- Upper skin at the two rear corners of a cabinet. One design must fit both corners.
- Datum: the frame's outer corner, and heights above the floor.
- Height: a lower cover ends at 1497 mm; the roof's underside is at 2001.5 mm.
- The outer surface continues the lower cover's: 53 mm off both frame faces, with a 30 mm corner radius.
- On both sides a panel's opening begins 95 mm from the corner. The frame has M5 threads at 108 mm, 1505 and 1960 mm up.
- The frame's top is at 2000 mm. Each panel rests on it with a tongue 1.5 mm thick, which may begin 6 mm inside the opening and must lie flat.
- Its M5 button-head screws, with heads 9.5 mm across, also earth it to the frame, so they must bear on bare metal.
- Only wiping and hands load it, at 20 to 25 °C.
- Two per cabinet, 120 a year.

Both sides have the same dimensions, so a symmetrical piece turned by 90° serves either rear corner. It is laser cut from 1.5 mm DC01, folded, rolled to the 30 mm radius and powder coated. A 10 mm circle round each screw hole is masked on the outer face, so that the screw's head bears on bare steel and earths the skin. It stands 504 mm high, which leaves 0.5 mm above the lower cover and meets the roof.

Each side runs 95 mm from the frame's corner, returns to the frame and ends in a lip 26 mm wide. Two 5.5 mm holes along each lip's middle meet the M5 threads.

The skin has to reach the roof, 1.5 mm above the frame, but the panels' tongues need that same 1.5 mm over the lips. Each lip is therefore cut down to the frame's top from 3 mm inside the opening to its end. Without the cut, the tongues would ride on the lips' edges and lift the roof.

CAD program (build123d, mm):

```python
"""Rear corner top."""

from build123d import *

FRAME_X = 445
FRAME_Z = 100
FRAME_TOP = 2000
UPRIGHT_X = 222
UPRIGHT_T = 15
SHEET, SKIN, SKIN_R, LIP = 1.5, 53, 30, 26
SKIN_TOP = FRAME_TOP + SHEET
PORT_BAY, REAR_LEG = 238, 95  # half the gap for a port; how far a rear corner wraps round its post
DOOR_Z = 146
DOOR_TOP = 1460
DOOR_GAP = 3
PIVOT_X = 13
LEAF_SCREWS = (16, 30)
HINGE_Z = [DOOR_Z - s for s in LEAF_SCREWS] + [DOOR_TOP + s for s in LEAF_SCREWS]
CORNER_Z, CORNER_TOP_Z = (FRAME_Z, 1497), (1497.5, SKIN_TOP)  # they part at the sills
LIP_Z, PORT_LIP_Z, HEADER_Z = [1505, 1960], 112, [1420, 1700, 1970]
PANEL_HOLE = 22.3
STOP_X = 311
STOP_Z = 1440
DATUM = 900
PORT_BOLT_Z = (-750, -140, 450)
CLEARANCE = {2: 2.4, 3: 3.4, 4: 4.5, 5: 5.5, 6: 6.6, 8: 9}
CUT = Mode.SUBTRACT
UP = (0, 0, 1)
RIGHT = (1, 0, 0)
BACK = (0, 1, 0)
CENTRE = [(0, 0)]
HANGING = (Align.CENTER, Align.CENTER, Align.MAX)


def shifted(points, *origins):
    return [(u + du, v + dv) for du, dv in origins for u, v in points]


def back(y, points=CENTRE):
    return [Pos(x, y, z) * Rot(90, 180, 0) for x, z in points]


def right(x, points=CENTRE):
    return [Pos(x, y, z) * Rot(90, 90, 0) for y, z in points]


def prism(points, span, axis="Z", mode=Mode.ADD, taper=0):
    """Extrudes an outline of (u, v) or (u, v, corner radius): x, y along Z; y, z along X; x, z along Y."""
    plane, way = {"Z": (Plane.XY.offset(span[0]), UP), "X": (Plane.YZ.offset(span[0]), RIGHT), "Y": (Plane.XZ.offset(-span[0]), BACK)}[axis]
    with BuildSketch(plane) as section:
        Polygon(*[p[:2] for p in points], align=None)
        for u, v, radius in (p for p in points if len(p) == 3):
            fillet(section.vertices().sort_by_distance((u, v, 0))[0], radius)
    extrude(section.sketch, span[1] - span[0], dir=way, taper=taper, mode=mode)


def pad(x, y, z, r=0, at=CENTRE, mode=Mode.ADD):
    """Extrudes a rectangle between the given limits, once at each point."""
    with BuildSketch(Plane.XY.offset(z[0])) as section:
        with Locations(*shifted(at, (sum(x) / 2, sum(y) / 2))):
            RectangleRounded(x[1] - x[0], y[1] - y[0], r) if r else Rectangle(x[1] - x[0], y[1] - y[0])
    extrude(section.sketch, z[1] - z[0], mode=mode)


def pocket(x, y, z, r=0, at=CENTRE):
    pad(x, y, z, r, at, CUT)


def beside(path, distance):
    """The open path that runs at a distance to the left of this one."""
    points = [Vector(p[:2]) for p in path]
    normals = [Vector(UP).cross(b - a).normalized() for a, b in zip(points, points[1:])]
    mitres = [(m + n) / (1 + m.dot(n)) for m, n in zip(normals[:1] + normals, normals + normals[-1:])]
    return [tuple(p + m * distance)[:2] for p, m in zip(points, mitres)]


def fold(path, t, span, axis="Z"):
    """Bent sheet that lies to the left of the path. The inside radius is t, or a corner's third number."""
    near, far = [p[:2] for p in path], beside(path, t)
    for k in range(1, len(path) - 1):
        a, b, c = (Vector(p[:2]) for p in path[k - 1 : k + 2])
        inside = path[k][2] if len(path[k]) == 3 else t
        turns_left = (b - a).cross(c - b).Z > 0
        near[k] += (inside + t if turns_left else inside,)
        far[k] += (inside if turns_left else inside + t,)
    prism(near + far[::-1], span, axis)


def drill(seats, d, depth):
    with Locations(*seats):
        Cylinder(d / 2, depth, align=HANGING, mode=CUT)


def clear(seats, size, depth):
    drill(seats, CLEARANCE[size], depth)


leg_x = REAR_LEG
leg_y = REAR_LEG
span = CORNER_TOP_Z
port_x = False
port_y = False

x, y = SHEET + UPRIGHT_T * port_y, SHEET + UPRIGHT_T * port_x
path = [(x, -leg_y - LIP), (x, -leg_y), (SKIN, -leg_y), (SKIN, SKIN, SKIN_R - SHEET), (-leg_x, SKIN), (-leg_x, y), (-leg_x - LIP, y)]
with BuildPart() as corner:
    fold(path, SHEET, span)
    for face, lip, leg, port in ((back, y, leg_x, port_x), (right, x, leg_y, port_y)):
        along = -leg - (PORT_BAY - UPRIGHT_X if port else PIVOT_X)
        clear(face(lip, [(along, z) for z in ([PORT_LIP_Z, *HEADER_Z] if port else HINGE_Z + LIP_Z) if span[0] < z < span[1]]), 5, SHEET)
        if port and span == CORNER_Z:
            clear(face(lip, [(along, DATUM + z) for z in PORT_BOLT_Z]), 8, SHEET)
    if span == CORNER_TOP_Z:  # the panels' tongues pass over the lips
        pocket((-leg_x - LIP, -leg_x - DOOR_GAP), (0, SHEET), (FRAME_TOP, SKIN_TOP))
        pocket((0, SHEET), (-leg_y - LIP, -leg_y - DOOR_GAP), (FRAME_TOP, SKIN_TOP))
    elif port_y:
        drill(right(SKIN, [(STOP_X - FRAME_X, STOP_Z)]), PANEL_HOLE, SHEET)

result = corner.part
```
